Behind each hip roll drive a second bearing steadies the leg. This part holds that bearing on the drive's axis. Distances run backward from the drive's rear face.

The drive is 112 across. Its rear face has six M4 threads on a 106 mm circle, the first 30 degrees from vertical. The bearing is a 20 x 32 x 7 ball bearing, from 24 to 31; its inner ring is 23.8 across at the shoulder. It is pressed on at the bench with about 530 N, which must not pass through thin walls.

The strap that carries the outer ring swings from 20 degrees in to 60 out, and comes no nearer than 24.

At a landing the bearing brings 1.3 kN across the axis. Dust and grit are normal. Quantity: 200 a year.

A stub true to the drive's axis is the whole point, so this is a turned part: stub and dome in one chucking, then the hollow. 7075 keeps it light and holds the bearing's fit.

The stub is 20.01 across, a light press fit. Its shoulder is 23 across, so it touches only the inner ring. At the stub's root the landing load acts 3.5 mm out: 1,300 x 3.5 / 647 = 7 MPa. The roof is worked harder. The load acts 7.75 mm from its middle, so it bends it with 1,300 x 7.75 = 10,075 N mm. As a plate held at 46.5 from the axis, it sees 3.4 x 10,075 / (46.5 x 2.5²) = 118 MPa beside the stub, about a quarter of 7075's yield.

The stub is bored to 13 and open toward the drive. A press post can stand directly under it from inside, so the 530 N bypasses the 2.5 mm roof.

The dome is 97 across with a 2 mm side wall, and leaves 1 mm beside the M4 heads on the 4.5 mm flange. It ends at 21, 3 mm short of the strap. A skirt 2 mm deep, bored to 112.2, only places the part: it can leave the stub 0.1 mm off the drive's axis, several times the bearing's own play. So the six screws stay loose until the strap is fast on the leg, and the stub takes its place from the strap's eye. If that eye is off the axis, it carries the stub round with it. So the leg is first swung from end to end with a dial gauge, held on the drive's housing, in the stub's bore, once upright and once across: if the stub moves by more than the bearing's play, the strap's seat on the leg must be put right. Then the six are tightened.

The model, in build123d:

```python
"""Roll cap. Behind the hip roll drive; its stub carries the leg's second bearing. z runs backward from the drive's rear face, and x points up."""

import math
from types import SimpleNamespace
from build123d import *

CLEARANCE = {2: 2.4, 3: 3.4, 4: 4.5, 5: 5.5, 6: 6.6}  # ISO 273 medium
LEAD = 0.4  # lead-in chamfer
K5 = 0.01
NEST = 0.2  # play of a large drive's housing in a link
LARGE = SimpleNamespace(
    name="Large", od=112, front=65.5, face=67, fins=(18, 10, 51.5),  # fins: start, grooves, root radius; inside a link's barrel they are packed with heat-conducting paste
    bore=100, stack=(12, 27), coils=6, gap_d=75, rotor_bore=62, rim=2.5, slots=24, poles=28,  # frameless motor
    web=(34, 35.8), boss=28, rear_bearing=(15, 24, 16.3), front_bearing=(12, 21, 29.8),  # rotor bearings: bore, outside, z
    hub_web=(13.3, 15.3), sun_shank=(7, 14), gear_bore=94, output_bearing=(80, 96, 55, 8), shoulder=53.6, cap=3.5,
    mount=4, threads=(9.5, 8.5), front_circle=(106, 6, 30), rear_circle=106, bolt=5, bolt_circle=36, pilot=12,
    dowel=5, dowels=3, dowel_hole=5.02, board=76,  # three fitted hard pins carry the peak torque alone, at 2.35 kN each
    socket=(24, 9.5, 12), nose=(21, 7.5, 8),  # XT60 with two signal pins: wide, high, deep
    head=(27, 11, 7), ways=8, lug=(3, 12, 0, 15.5),  # the plug's head: wide, thick, z; its lug: screw, length, y, z
    ratio=20, rated=46, peak=127)
MOUNT_ANGLE = 30
ROLL_REAR = 34
CAP_FLANGE, CAP_DEPTH = 4.5, 21
STUB_BEARING = 20, 32, 7  # 6804 with C3 clearance, behind the roll and knee drives
STRAP_Y = 62
CUT = Mode.SUBTRACT
DOWN = (Align.CENTER, Align.CENTER, Align.MAX)


def polar(r, angle):
    return r * math.cos(math.radians(angle)), r * math.sin(math.radians(angle))


def bolt_circle(d, count=6, start=0):
    return [polar(d / 2, start + 360 * k / count) for k in range(count)]


def chamfered(points):
    """The corners (r, z) of a half section; (r, z, c) is a corner chamfered by c."""
    out = []
    for before, p, after in zip([points[-1], *points], points, [*points[1:], points[0]]):
        for other in (before, after) if len(p) > 2 else (None,):
            step = p[2] / math.dist(p[:2], other[:2]) if other else 0
            out.append(tuple(a + step * (b - a) for a, b in zip(p[:2], other or p)))
    return out


def half_section(points):
    return Face(Wire.make_polygon([(r, 0, z) for r, z in chamfered(points)]))


def around(place, d, count=6, start=0):
    return [place * Pos(*p) for p in bolt_circle(d, count, start)]


def drilled(places, d, depth, lead=0):
    with Locations(*places):
        Cylinder(d / 2, depth, align=DOWN, mode=CUT)
        if lead:
            Cone(d / 2, d / 2 + lead, lead, align=DOWN, mode=CUT)


def roll_cap_profile():
    r, stub, shoulder = (LARGE.od + NEST) / 2, (STUB_BEARING[0] + K5) / 2, STRAP_Y - 4 - ROLL_REAR
    return [(r, -2, 0.3), (r + 2, -2), (r + 2, CAP_FLANGE, LEAD), (48.5, CAP_FLANGE), (48.5, CAP_DEPTH, 7), (stub + 1.5, CAP_DEPTH), (stub + 1.5, shoulder), (stub, shoulder),
            (stub, shoulder + STUB_BEARING[2], LEAD), (6.5, shoulder + STUB_BEARING[2]), (6.5, CAP_DEPTH - 2.5), (46.5, CAP_DEPTH - 2.5, 5.5), (46.5, 0), (r, 0)]


with BuildPart() as cap:
    revolve(half_section(roll_cap_profile()), Axis.Z)
    drilled(around(Pos(0, 0, CAP_FLANGE), LARGE.rear_circle, 6, MOUNT_ANGLE), CLEARANCE[LARGE.mount], CAP_FLANGE)

result = cap.part
```
